Ground plate of a folding stair that props a crashed car's sill; 3,000 a year, no press tools. x runs rearward from the stair's pivot axis, heights from the ground.
- Pivot: 9.5 mm bolt, 45 mm up, with 108 mm clear between its supports; 22 kN.
- Raised, the leg's feet press with 22 kN at x 317 to 337, 54 to 58 mm off centre, 4 mm up.
- The leg's web leans 7° forward. An 8 mm pin, square to it, crosses its front face at x 346, 24 mm up, and must lock it to this part. The pin's sprung ball stands out 0.65 mm and must catch on this part, to keep the pin in. The leg swings over anything below 36 mm there.
- Folded, the stair's web has its top 13.5 mm up and a 16 × 40 mm window at x 342; the same pin holds it down.
- The top step, 305 mm up, starts at x 217; no sideways tipping.
- Takes 25.4 mm pickets, 50 mm straps at both ends and the pin's 2 mm lanyard.
- At most 600 × 225 mm.

One laser-cut blank of 4 mm, 450 HB plate with seven press-brake bends does every job here without welding or special dies. Two ears, bent up square 108 mm apart, carry the pivot. The sole widens rearward and is 154 mm across its flat at x 217, half the top step's height. Lips bent up 70° stiffen its edges.

The lock tab is bent up out of the sole to match the 7° lean, 4 mm ahead of the leg's web. It is 36 mm wide to pass the window, and 32 mm high so that the leg clears it. Its 8.1 mm hole lies only 5 mm from the bend, so it is drilled after bending.

Nose and tail slope up, with ovals of 52 × 16 and 90 × 32 mm for straps; a 5 mm hole in the tail holds the lanyard. Two 26 mm picket holes sit two thicknesses clear of the bends. Large round openings lighten the sole where no foot stands. All bends have a 12 mm inside radius, which quenched plate needs.

The part in FreeCAD (millimetres):

```python
"""Base."""

import FreeCAD as App
import Part
from FreeCAD import Vector
from math import atan2, cos, degrees, radians, sin, sqrt, tan

T = 4
BEND = 3  # inside radius of every bend, in thicknesses, as quenched plate needs
BEND_R = BEND * T
SETBACK = BEND_R + T
BOLT_HOLE = 10
PIVOT_Z = 45
RAMP_W = 100
SIDE_GAP = 4  # washer and running play, each side of the ramp
OUTER_W = RAMP_W + 2 * (SIDE_GAP + T)  # over the ears and over the leg
RISE = 76
RUN = 93
SLOPE = degrees(atan2(RISE, RUN))
TOP_PIVOT = (353, 12)
LEAN = 7
LEG_DROP = PIVOT_Z + TOP_PIVOT[1] - T  # pivot to the web's back
SOLE = (-38, 392)
EAR_END, EAR_R, EAR_SLANT = 32, 25, 56
LIP_X, LIP_Y, LIP_TAPER = EAR_END + 2 * T, 71, 2  # where its bend starts: under the top tread the flat is half as wide as the chock is high
LIP_L, LIP_H, LIP_ANGLE, LIP_R = 350, 11, 70, 8  # steep, so that the large bend adds little width
SOLE_HALF = LIP_Y + (SOLE[1] - LIP_X) * tan(radians(LIP_TAPER))  # at the tail
NOSE_W, NOSE_H, NOSE_ANGLE, NOSE_R = 76, 37, 36, 12
NOSE_OVAL_AT, NOSE_OVAL = 18, (52, 16)  # takes a 50 mm ratchet strap
TAIL_W, TAIL_H, TAIL_ANGLE, TAIL_R = 152, 50, 53, 48
TAIL_OVAL_AT, TAIL_OVAL = 25, (90, 32)
TETHER_AT, TETHER_HOLE = (-60, 13), 5  # in the tail, for the pin's lanyard
BIG_HOLES = [(117, 80), (234, 96)]  # x, diameter
STAKE_HOLE_AT, STAKE_HOLE = (371, 52), 26  # passes a 1 in picket; two thicknesses clear of the bends
TAB_W, TAB_H, TAB_R, TAB_HOLE_AT = 36, 18, 17, 9  # the lock tab's top is low, for the leg's foot to swing over it
TAB_HOLE = 8.1  # drilled after bending and kept free of powder, so that the pin's ball catches
TAB_GAP = 4  # to the raised leg, whose foot moves with the play at its stop
TAB_CUTOUT = (48, 56, 23)  # width, length and end radius of the opening that the tab is bent out of
FOLD = 90 + LEAN - SLOPE  # the leg's swing against the ramp


def ramp_frame(angle):
    return App.Placement(Vector(0, 0, PIVOT_Z), App.Rotation(Vector(0, 1, 0), -angle))


def leg_frame(angle, swing):
    return ramp_frame(angle) * App.Placement(Vector(TOP_PIVOT[0], 0, TOP_PIVOT[1]), App.Rotation(Vector(0, 1, 0), -swing))


APEX_X, _, APEX_Z = leg_frame(SLOPE, FOLD).Base
TAB_X = APEX_X + (LEG_DROP - T - TAB_GAP + BEND_R + (APEX_Z - SETBACK) * sin(radians(LEAN))) / cos(radians(LEAN))  # where its bend starts
LOCK_AT = (TAB_X - APEX_X) * sin(radians(LEAN)) + (APEX_Z - SETBACK) * cos(radians(LEAN)) - TAB_HOLE_AT  # pivot to the lock hole
LOCK = leg_frame(SLOPE, FOLD) * App.Placement(Vector(-LOCK_AT, 0, T + TAB_GAP - LEG_DROP), App.Rotation(Vector(1, 0, 0), 180))  # on the back of the tab, z toward the tail


def mirrored(shape):
    return shape.mirror(Vector(0, 0, 0), Vector(0, 1, 0))


def hole(x, y, diameter):
    return Part.makeCylinder(diameter / 2, T, Vector(x, y, 0))


def round_corners(leaf, radius):
    """Round the corners at the leaf's outer end."""
    end = leaf.BoundBox.YMax
    corners = [e for e in leaf.Edges if e.BoundBox.ZLength > T / 2 and e.BoundBox.YMin > end - 0.01]
    return leaf.makeFillet(radius, corners)


def symmetric_plate(half_outline):
    """A plate from the closed outline of its half at +y."""
    half = Part.Face(Part.Wire(half_outline)).extrude(Vector(0, 0, T))
    return half.fuse(mirrored(half)).removeSplitter()


def flange(leaf, root, span, angle):
    """A leaf bent up from the plate. The bend starts on the x axis of root, over span, and runs out along its y."""
    section = Part.Face(Part.makePolygon([
        Vector(span[0], 0, 0),
        Vector(span[1], 0, 0),
        Vector(span[1], 0, T),
        Vector(span[0], 0, T),
        Vector(span[0], 0, 0),
    ]))
    axis = Vector(0, 0, SETBACK), Vector(1, 0, 0)
    curve = section.revolve(*axis, angle)
    leaf = leaf.rotated(*axis, angle)
    for piece in (curve, leaf):
        piece.Placement = root * piece.Placement
    return curve.fuse(leaf)


def tongue(width, height, radius, oval_at=0, oval=None):
    """A leaf with round outer corners, and an oval opening for a strap or a hand."""
    leaf = round_corners(Part.makeBox(width, height, T, Vector(-width / 2, 0, 0)), radius)
    if oval:
        ellipse = Part.Ellipse(Vector(0, oval_at, 0), oval[0] / 2, oval[1] / 2)
        leaf = leaf.cut(Part.Face(Part.Wire(ellipse.toShape())).extrude(Vector(0, 0, T)))
    return leaf


def sole():
    ear_y = OUTER_W / 2 - SETBACK
    plate = symmetric_plate([
        Part.makePolygon([Vector(SOLE[0], 0, 0), Vector(SOLE[0], ear_y, 0), Vector(EAR_END, ear_y, 0)]),
        Part.Arc(Vector(EAR_END, ear_y, 0), Vector(EAR_END + T, ear_y - T, 0), Vector(LIP_X, ear_y, 0)).toShape(),  # bend reliefs
        Part.makePolygon([
            Vector(LIP_X, ear_y, 0),
            Vector(LIP_X, LIP_Y, 0),
            Vector(SOLE[1], SOLE_HALF, 0),
            Vector(SOLE[1], 0, 0),
            Vector(SOLE[0], 0, 0),
        ]),
    ])
    for x, diameter in BIG_HOLES:
        plate = plate.cut(hole(x, 0, diameter))
    for side_y in (STAKE_HOLE_AT[1], -STAKE_HOLE_AT[1]):
        plate = plate.cut(hole(STAKE_HOLE_AT[0], side_y, STAKE_HOLE))

    width, length, radius = TAB_CUTOUT
    relief_r = (width - TAB_W) / 4
    end_x = TAB_X - length
    inset = radius * (1 - sqrt(0.5))  # of the middle of the end arc
    opening = symmetric_plate([
        Part.makeLine(Vector(end_x, 0, 0), Vector(end_x, width / 2 - radius, 0)),
        Part.Arc(
            Vector(end_x, width / 2 - radius, 0),
            Vector(end_x + inset, width / 2 - inset, 0),
            Vector(end_x + radius, width / 2, 0),
        ).toShape(),
        Part.makeLine(Vector(end_x + radius, width / 2, 0), Vector(TAB_X, width / 2, 0)),
        Part.Arc(
            Vector(TAB_X, width / 2, 0),
            Vector(TAB_X + relief_r, width / 2 - relief_r, 0),
            Vector(TAB_X, TAB_W / 2, 0),
        ).toShape(),  # the tab's bend reliefs
        Part.makePolygon([Vector(TAB_X, TAB_W / 2, 0), Vector(TAB_X, 0, 0), Vector(end_x, 0, 0)]),
    ])
    return plate.cut(opening)


def base_flanges():
    """The bends across the base, and those of one side: (leaf, root, span, angle)."""
    tail = tongue(TAIL_W, TAIL_H, TAIL_R, TAIL_OVAL_AT, TAIL_OVAL).cut(hole(*TETHER_AT, TETHER_HOLE))
    ear = Part.Face(Part.makePolygon([
        Vector(SOLE[0], 0, 0),
        Vector(EAR_END, 0, 0),
        Vector(EAR_END, (EAR_END - SOLE[0]) * tan(radians(EAR_SLANT)), 0),
        Vector(SOLE[0], 0, 0),
    ])).extrude(Vector(0, 0, T))
    ear = round_corners(ear, EAR_R).cut(hole(0, PIVOT_Z - SETBACK, BOLT_HOLE))
    nose = tongue(NOSE_W, NOSE_H, NOSE_R, NOSE_OVAL_AT, NOSE_OVAL)
    lip = tongue(LIP_L, LIP_H, LIP_R).translated(Vector(LIP_L / 2, 0, 0))
    z = Vector(0, 0, 1)
    across = [(tongue(TAB_W, TAB_H, TAB_R), App.Placement(Vector(TAB_X, 0, 0), App.Rotation(z, 90)), (-TAB_W / 2, TAB_W / 2), 90 - LEAN),
              (nose, App.Placement(Vector(SOLE[0], 0, 0), App.Rotation(z, 90)), (-NOSE_W / 2, NOSE_W / 2), NOSE_ANGLE),
              (tail, App.Placement(Vector(SOLE[1], 0, 0), App.Rotation(z, -90)), (-TAIL_W / 2, TAIL_W / 2), TAIL_ANGLE)]
    side = [(lip, App.Placement(Vector(LIP_X, LIP_Y, 0), App.Rotation(z, LIP_TAPER)), (0, LIP_L), LIP_ANGLE),
            (ear, App.Placement(Vector(0, OUTER_W / 2 - SETBACK, 0), App.Rotation()), (SOLE[0], EAR_END), 90)]
    return across, side


across, side = base_flanges()
base = sole()
for bend in across:  # lock tab, nose, tail
    base = base.fuse(flange(*bend))
for bend in side:  # lips, ears
    bent = flange(*bend)
    base = base.fuse(bent).fuse(mirrored(bent))
lock_hole = Part.makeCylinder(TAB_HOLE / 2, 2 * T, Vector(0, 0, 1 - 2 * T))
lock_hole.Placement = LOCK
base = base.removeSplitter().cut(lock_hole)

result = base
Part.show(result)
```
